- Connects a hose to the side of a hydraulic cylinder's barrel.
- The barrel is weldable steel, 115 mm outside and 100 mm inside, with a 14 mm radial hole at each port. One hole's centre is 14 mm from the barrel's closed end, where the end cap's weld covers the last 3.9 mm.
- The hose ends in a banjo fitting: G1/2 hollow bolt, 10 mm of thread, body 31 mm across.
- Oil at up to 230 bar and 73 l/min, in both directions.
- The cylinder lies at the back of a tree shear, outdoors.
- 120 a year.

The barrel's wall is only 7.5 mm, too thin for a G1/2 thread, so the thread goes into a boss that is welded on. It is turned from S355, 32 mm across, which gives the 31 mm banjo a full seat and leaves 5.5 mm of wall outside the thread. The boss is 24 mm high: 12 mm of thread, run-out for the tap, and 8 mm of solid floor over the barrel.

A 13.8 mm spigot, 3 mm long, drops into the barrel's hole and centres the boss for welding. The foot is coned by 5 mm all round to make room for the weld. That leaves it 22 mm across, so at the closed end it comes within 3 mm of the barrel's end and stands 0.9 mm onto the cap's weld. The cap is therefore welded first, and its weld ground flush under the boss.

The oil passes a 10 mm hole at about 15 m/s. That is fast, but the hole is short. The thread is tapped after welding, so heat can't distort it.

The model, in build123d:

```python
"""Large port."""

import math
from dataclasses import dataclass
from build123d import *

LEAD = 1  # twice the chamfer on the boss's rim
SLIP = 0.4  # twice the spigot's play, on diameter, in the barrel's hole
G12, G12_PITCH = 20.96, 1.814  # ISO 228 G1/2
PORT_THREAD = 14
PORT_DRILL = 17
SHEAR_HOSE_D = 19


@dataclass(frozen=True)
class Port:
    """A weld-on port boss and the banjo fitting that goes in it."""
    name: str
    thread: float
    pitch: float
    d: float
    h: float
    spigot: float
    way: float
    hose: float
    banjo_d: float
    banjo_h: float
    tail: float


LARGE_PORT = Port("Large", G12, G12_PITCH, 32, 24, 14, 10, SHEAR_HOSE_D, 31, 28, 50)
PORT_SPIGOT_H, PORT_CONE = 3, 5


def shape(*corners, plane=Plane.XY):
    """A polygon; a corner given as (x, y, r) is rounded."""
    with BuildSketch(plane) as sketch:
        with BuildLine():
            Polyline(*(corner[:2] for corner in corners), close=True)
        make_face()
        for x, y, r in (corner for corner in corners if len(corner) == 3):
            fillet(sketch.vertices().sort_by_distance((x, y, 0))[0], r)
    return sketch.sketch


def lathe(*corners):
    """Revolves a half section, given as (radius, z), about z."""
    revolve(shape(*corners, plane=Plane.XZ), Axis.Z)


def holes(d, *spots):
    with Locations(*spots):
        Hole(d / 2)


def drilled(at, way, d, depth, point=True):
    """A blind hole of that full depth from at, which ends in the drill's point."""
    axis, tip = Plane(at, z_dir=way), d / 2 / math.tan(math.radians(59)) if point else 0
    section = Plane(axis.origin, axis.x_dir, -axis.y_dir)
    revolve(shape((0, -1), (d / 2, -1), (d / 2, depth), (0, depth + tip), plane=section), Axis(at, way), mode=Mode.SUBTRACT)


def tap_drill(m, pitch):
    return round((m - pitch) * 10) / 10


port = LARGE_PORT

with BuildPart() as part:
    r, spigot = port.d / 2, (port.spigot - SLIP / 2) / 2
    lathe((0, -PORT_SPIGOT_H), (spigot, -PORT_SPIGOT_H), (spigot, 0), (r - PORT_CONE, 0), (r, PORT_CONE), (r, port.h - LEAD / 2), (r - LEAD / 2, port.h), (0, port.h))
    drilled((0, 0, port.h), (0, 0, -1), port.thread, PORT_THREAD - 2, point=False)
    drilled((0, 0, port.h), (0, 0, -1), tap_drill(port.thread, port.pitch), PORT_DRILL - 1, point=False)
    holes(port.way, (0, 0))

result = part.part
```
